A ride-on toy has four identical wheels, 204 mm in diameter and 78 mm wide, each made as two halves that meet on the middle plane. Design the half that faces the vehicle.

From the wheel's axis and that plane:
- the other half has five 7.8 mm bosses at 84 mm radius, ending on the plane and cored for 3.9 × 13 mm tapping screws with 7.4 mm heads
- a flanged bush pushes in from the vehicle side, its flange seating 39 mm from the plane; its shank is 14 mm long and tapers from 16.08 mm under the flange to 15.8 mm near the tip
- on driven wheels, six 9 mm lugs at 22 mm radius enter 10 mm from the vehicle side and bring up to 9 N m

The wheel carries up to 620 N and rolls on floors and dry paving. The screws should not show from outside. 40,000 a year.

PP suits knocks and rough paving, and everything here can be formed along the axle's direction, so a two-part mould does it. Rim and side wall are about 2.5 mm thick.

The hub runs the full 39 mm, which puts this bush far from the one in the other half and steadies the wheel. Its seat tapers by 0.14 mm in radius, so the bush starts easily and ends tight.

Six sleeves with 9.2 mm bores take the lugs. At 9 N m each lug pushes with 9 / (6 × 0.022) = 68 N, under 1 MPa on its flank. Undriven wheels leave them empty, so one mould serves all four.

Five tubes sink the screw heads deep inside from the hidden face and end in 2.5 mm floors. A 2 mm collar on each slips over the other half's boss and centres the halves. Twenty-six tread blocks ring the rim.

The part in FreeCAD (millimetres):

```python
"""Wheel inner."""

import math
import FreeCAD as App
import Part
from FreeCAD import Vector

UP = Vector(0, 0, 1)
SIDES = (1, -1)
WALL = 2.5
DRAFT = 1.5
BOSS_D = 7.8
CLEAR_D = 4.4
WELL_D, POST_WALL, POST_DRAFT, SEAT = 8.6, 1.7, 0.6, 2.5
NEST, NEST_PLAY = 2, 0.2  # a collar on each screw tube centres the boss of the other shell
BUSH_D = 16
BUSH_TAPER = 0.14
WHEEL_D, WHEEL_W, TREADS, NOTCH = 204, 78, 26, 3
HUB_OUT, LUG_R, LUG_D, LUGS = 14, 22, 9, 6
WHEEL_SCREW_R = 84
WHEEL_SCREWS = 5
WHEEL_JOINTS = [Vector(WHEEL_SCREW_R * math.cos(a), WHEEL_SCREW_R * math.sin(a), 0) for a in (2 * math.pi * k / WHEEL_SCREWS for k in range(WHEEL_SCREWS))]


def polyline(*points):
    """The edges through these (radius, z) points."""
    return Part.makePolygon([Vector(x, 0, z) for x, z in points]).Edges


def shoulder(start, end, radius):
    """An arc between two (radius, z) points that bulges outward and up."""
    p, q = Vector(start[0], 0, start[1]), Vector(end[0], 0, end[1])
    chord = q - p
    out = Vector(abs(chord.z), 0, abs(chord.x)).normalize()
    sagitta = radius - math.sqrt(radius**2 - (chord.Length / 2) ** 2)
    return Part.Arc(p, (p + q) * 0.5 + out * sagitta, q).toShape()


def cone(start, way, length, d, draft=0.0):
    """A round pin from start along way; it widens from d by draft."""
    if not draft:
        return Part.makeCylinder(d / 2, length, start, way)
    return Part.makeCone(d / 2, d / 2 + length * math.tan(math.radians(draft)), length, start, way)


def sunk_hole(p, way, depth, seat=SEAT):
    """Clearance through a post's floor at p, and room for head and driver behind it."""
    return [cone(p + way * seat, way, depth, WELL_D, POST_DRAFT), cone(p - way, way, seat + 2, CLEAR_D)]


def nest(p, pull):
    """The collar that stands out from a screw tube's floor at p, and the tapered seat in it for the other shell's boss."""
    return cone(p - pull * NEST, pull, NEST + 1, WELL_D + 2 * POST_WALL - 0.4, DRAFT), cone(p, pull * -1, NEST + 1, BOSS_D + NEST_PLAY, 6)


def tyre_half(hub_top):
    """Half of a wheel, parted at z = 0."""
    r, w, band = WHEEL_D / 2, WHEEL_W / 2, 11
    floor = r - 1.6
    edges = polyline((floor - WALL - 1.2, w - 8), (floor - WALL - 0.4, 0), (floor - 0.4, 0), (floor, band), (floor, band + NOTCH), (floor - 1, w - 8))
    edges.append(shoulder((floor - 1, w - 8), (floor - 9, w), 8.2))
    edges += polyline((floor - 9, w), (BUSH_D / 2, hub_top), (BUSH_D / 2 - BUSH_TAPER, hub_top - HUB_OUT), (8.4, 0), (10.4, 0), (11, hub_top - WALL), (floor - 9, w - WALL))
    edges.append(shoulder((floor - 9, w - WALL), (floor - WALL - 1.2, w - 8), 5.6))
    half = Part.Face(Part.Wire(edges)).revolve(Vector(0, 0, 0), UP, 360)
    return half.multiFuse(tread(r, w, band, floor)).removeSplitter()


def tread(r, w, band, floor):
    """The ring of tread blocks, each with a sipe at the shoulder and a notch toward the centre band."""
    pitch = 360 / TREADS

    def groove(z, half):
        top = half + w * math.tan(math.radians(0.8))
        outline = [(-half, z), (half, z), (top, z + w), (-top, z + w), (-half, z)]
        return Part.Face(Part.makePolygon([Vector(r - 12, y, h) for y, h in outline])).extrude(Vector(13, 0, 0))

    edges = polyline((r - 6.4, w - 1.8), (floor - 4.2, w - 3.4), (floor - 2.2, w - 8), (floor - 1, band), (r, band), (r - 1.2, w - 8))
    edges.append(shoulder((r - 1.2, w - 8), (r - 6.4, w - 1.8), 8))
    profile = Part.Face(Part.Wire(edges)).rotated(Vector(0, 0, 0), UP, -pitch / 2)
    one = profile.revolve(Vector(0, 0, 0), UP, pitch)
    grooves = [groove(0, 1.1).rotated(Vector(0, 0, 0), UP, side * pitch / 2) for side in SIDES]
    notch = Part.makeBox(13, 3, band + NOTCH, Vector(r - 12, -1.5, 0))
    one = one.cut([*grooves, groove(w - 16, 1), notch]).removeSplitter()
    return [one.rotated(Vector(0, 0, 0), UP, pitch * (k + 0.25)) for k in range(TREADS)]


w = WHEEL_W / 2
half = tyre_half(w)
collars, seats = zip(*(nest(p, UP) for p in WHEEL_JOINTS))
tubes = [cone(p, UP, w - 1, WELL_D + 2 * POST_WALL, POST_DRAFT) for p in WHEEL_JOINTS]
lugs = [Vector(LUG_R * math.cos(a), LUG_R * math.sin(a), 0) for a in (2 * math.pi * k / LUGS for k in range(LUGS))]  # sockets for the drive hub
sockets = [cone(p + UP * (w - 11), UP, 10, LUG_D + 4.4, POST_DRAFT) for p in lugs]
half = half.multiFuse([*collars, *tubes, *sockets]).removeSplitter()

holes = [hole for p in WHEEL_JOINTS for hole in sunk_hole(p, UP, w)]
holes += [cone(p + UP * (w - 12), UP, 13, LUG_D + 0.2, POST_DRAFT) for p in lugs]
half = half.cut([*seats, *holes]).removeSplitter()

result = half
Part.show(result)
```
